An air cylinder is bolted to its machine by a plate at its rear end. The plate also anchors the four rods that hold the cylinder together. Positions are from the centre of the mounting face.

- Machine: flat face, four 1/2 in bolts on 193.7 x 124.0 mm
- Cylinder's rear cover: flat, 165.1 mm square, resting 19.05 mm above the mounting face
- Four rods with 1/2-20 UNF ends on a 124.0 mm square, each pulling up to 34 kN; their ends stop 2 mm above the mounting face
- Air load: 31.4 kN toward the machine, 28.7 kN away from it
- Room: 225 x 170 mm
- Indoors, with oil mist
- The rods may be taken out and refitted during repairs
- 300 a year

The hard case is the 28.7 kN pull. It bends the plate between the bolts and the rods, a lever of 34.9 mm. At the rod holes 139.7 mm of width is left, so 500 N m gives about 59 MPa. Mild steel S235 carries that with a factor of about four, and its threads stand refitting better than aluminium ones.

The plate is 219.1 x 165.1 mm. That leaves 12.7 mm from each bolt's axis to the end, and matches the cover's width. Thickness is the 19.05 mm that the cover's position sets. The rods engage over 17 mm, 1.3 times their diameter.

The bolt holes are 14.3 mm, for clearance on 1/2 in bolts. The rod holes are tapped right through, so the tap has a free run-out. A plasma-cut blank is milled all over, then drilled and tapped in a jig to keep both patterns true to each other. Black oxide is enough indoors.

The model, in FreeCAD:

```python
"""Flange."""

import FreeCAD as App
import Part
from FreeCAD import Vector

INCH = 25.4
EDGE = 0.4
CORNER_R = 0.8
SQUARE = 6.5 * INCH
FLANGE_L, FLANGE_T = 8.625 * INCH, 0.75 * INCH
MOUNT_X, MOUNT_Y = 7.625 * INCH, 4.88 * INCH
MOUNT_HOLE = 14.3  # 9/16 in
TIE_SQUARE = 4.88 * INCH
TIE_D = 0.5 * INCH
TIE_SPOTS = [(x * TIE_SQUARE / 2, y * TIE_SQUARE / 2) for x in (-1, 1) for y in (-1, 1)]
MOUNT_SPOTS = [(x * MOUNT_X / 2, y * MOUNT_Y / 2) for x in (-1, 1) for y in (-1, 1)]


def plate(length, thickness):
    """A plate with broken edges. Its top, where the cover rests, is at z = 0; the mounting face is at z = -thickness."""
    blank = Part.makeBox(length, SQUARE, thickness, Vector(-length / 2, -SQUARE / 2, -thickness))
    upright = [e for e in blank.Edges if abs(e.CenterOfMass.z + thickness / 2) < 0.01]
    blank = blank.makeFillet(CORNER_R, upright)
    rims = [e for e in blank.Edges if abs(e.CenterOfMass.z + thickness / 2) > 0.01]
    return blank.makeChamfer(EDGE, rims)


def countersunk_hole(x, y, diameter):
    """The cutter for a through hole with a 90 degree countersink at z = 0."""
    hole = Part.makeCylinder(diameter / 2, FLANGE_T + 1, Vector(x, y, -FLANGE_T - 1))
    sink = Part.makeCone(diameter / 2, diameter / 2 + EDGE, EDGE, Vector(x, y, -EDGE))
    return hole.fuse(sink)


flange = plate(FLANGE_L, FLANGE_T)
for x, y in MOUNT_SPOTS:
    flange = flange.cut(countersunk_hole(x, y, MOUNT_HOLE))
for x, y in TIE_SPOTS:  # tapped for the tie rods
    flange = flange.cut(countersunk_hole(x, y, TIE_D))

result = flange.removeSplitter()
Part.show(result)
```
